- Closes the top of a robot's base and forms the visible floor of an open slot through which a lidar scans.
- Datum: centreline, wheel axle (y = 0, rear positive), heights above ground.
- It lies in a recess of the base shell: ledge at 212.3 mm, with a 1.5 mm radius where it meets the recess's wall; outline a superellipse about y −22, half width 178.9, from y −145.9 to 182.9, exponent 3.4 in front and 2.4 behind.
- Four posts pass through at (±137, −58) and (±105, 98): 20 mm necks, with 26 mm shoulders whose undersides are at 215.
- Lidar dome: 54 mm across, at y −85, scanning at 227; its case ends at 211.
- Slot roof: underside at 239.
- Cables cross the slot at y 80, between 80 × 40 mm openings with 15 mm corners in the decks below and above. They must not be seen or rubbed.
- No load but wiping. 1,000 a year.

The part is a show surface with a cable duct standing on it. Moulded in grey ABS, both come as one piece, and the duct needs no fixing of its own.

The plate is 2.5 mm thick and lies between the ledge and the post shoulders with 0.2 mm of play. Those shoulders overlap its 20.5 mm holes and hold it down, so it has no screws. Its edge stays 0.4 mm inside the recess, and the lower edge is rounded 1.25 mm to clear the recess's corner.

The lidar gets a 58 mm hole, 2 mm clear all round.

The duct is 86 × 46 mm outside and ends 0.4 mm under the roof. It tapers 1° inside and out for the mould, with a rounded root. Seen from the lidar it hides about 30° straight behind, where a robot that drives forward misses it least.

CAD program (CadQuery, mm):

```python
"""Slot floor."""

import math
import cadquery as cq

THIN = 2.5  # the plate's thickness
COVE = THIN / 2  # the radius of the mouldings' inside corners
BASE_MID = -22  # the widest line of the base
BASE_ROWS = [(25, 220, -203, 257, 3.5, 2.1), (52, 218, -200, 254, 3.5, 2.1), (58, 212, -193, 247, 3.5, 2.1), (206, 191, -161, 195, 3.4, 2.4), (215, 182, -149, 186, 3.4, 2.4)]
SLOT_FLOOR = BASE_ROWS[-1][0]
SLOT_ROOF = 239
PILLARS = [(-137, -58), (137, -58), (-105, 98), (105, 98)]
SLOT_POST_NECK = 20
LIDAR_Y = -85
LIDAR_D = 54
DUCT_Y, DUCT = 80, (80, 40)


def outline(row, mid):
    """A row's closed section."""
    z, half, front, rear, *full = row

    def at(turn):
        c, s = math.cos(turn), math.sin(turn)
        power, deep = (full[1], rear - mid) if s > 0 else (full[0], front - mid)
        rise = abs(round(s, 9)) ** (2 / power) * deep
        return cq.Vector(half * math.copysign(abs(round(c, 9)) ** (2 / power), c), mid + rise, z)

    spans = 32
    fine = [at(math.pi / 2 + math.pi * k / 300) for k in range(601)]
    run = [0]
    for a, b in zip(fine, fine[1:]):
        run.append(run[-1] + (b - a).Length)
    points = []
    for k in range(spans):
        s = run[-1] * k / spans
        i = sum(r <= s for r in run) - 1
        points.append(fine[i] + (fine[i + 1] - fine[i]) * ((s - run[i]) / (run[i + 1] - run[i])))
    return cq.Wire.assembleEdges([cq.Edge.makeSpline(points, periodic=True, parameters=list(range(spans + 1)))])


def faceted(rows, mid):
    """A solid with a crease at each row."""
    return cq.Workplane(obj=cq.Solid.makeLoft([outline(r, mid) for r in rows], True))


def shrunk(row, by, z):
    return (z, row[1] - by, row[2] + by, row[3] - by, *row[4:])


FLOOR_ROW = shrunk(BASE_ROWS[-1], 3.5, 0)


def duct(z, height, grow, taper):
    """A rounded rectangle drawn upwards; it narrows by the taper."""
    section = cq.Sketch().rect(DUCT[0] + 2 * grow, DUCT[1] + 2 * grow).vertices().fillet(15 + grow)
    return cq.Workplane("XY", origin=(0, DUCT_Y, z)).placeSketch(section).extrude(height, taper=taper)


z = SLOT_FLOOR - THIN
floor = faceted([shrunk(FLOOR_ROW, 0, z), shrunk(FLOOR_ROW, 0.2, SLOT_FLOOR)], BASE_MID)
floor = floor.edges("<Z").fillet(COVE)  # its lower edge clears the corner of the recess
floor = floor.union(duct(z + 1, SLOT_ROOF - z - 1.4, 3, 1))  # hides the cables behind the lidar

# the foot of the duct
foot = cq.selectors.BoxSelector(
    (-DUCT[0] / 2 - 5, DUCT_Y - DUCT[1] / 2 - 5, SLOT_FLOOR - 1),
    (DUCT[0] / 2 + 5, DUCT_Y + DUCT[1] / 2 + 5, SLOT_FLOOR + 1),
    boundingbox=True,
)
floor = floor.edges(foot).fillet(COVE)
floor = floor.cut(duct(z - 1, 30, 0.6, 1))

holes = (
    cq.Workplane("XY", origin=(0, 0, z))
    .pushPoints(PILLARS)
    .circle(SLOT_POST_NECK / 2 + 0.25)
    .pushPoints([(0, LIDAR_Y)])
    .circle(LIDAR_D / 2 + 2)
    .extrude(THIN)
)

result = floor.cut(holes)
```
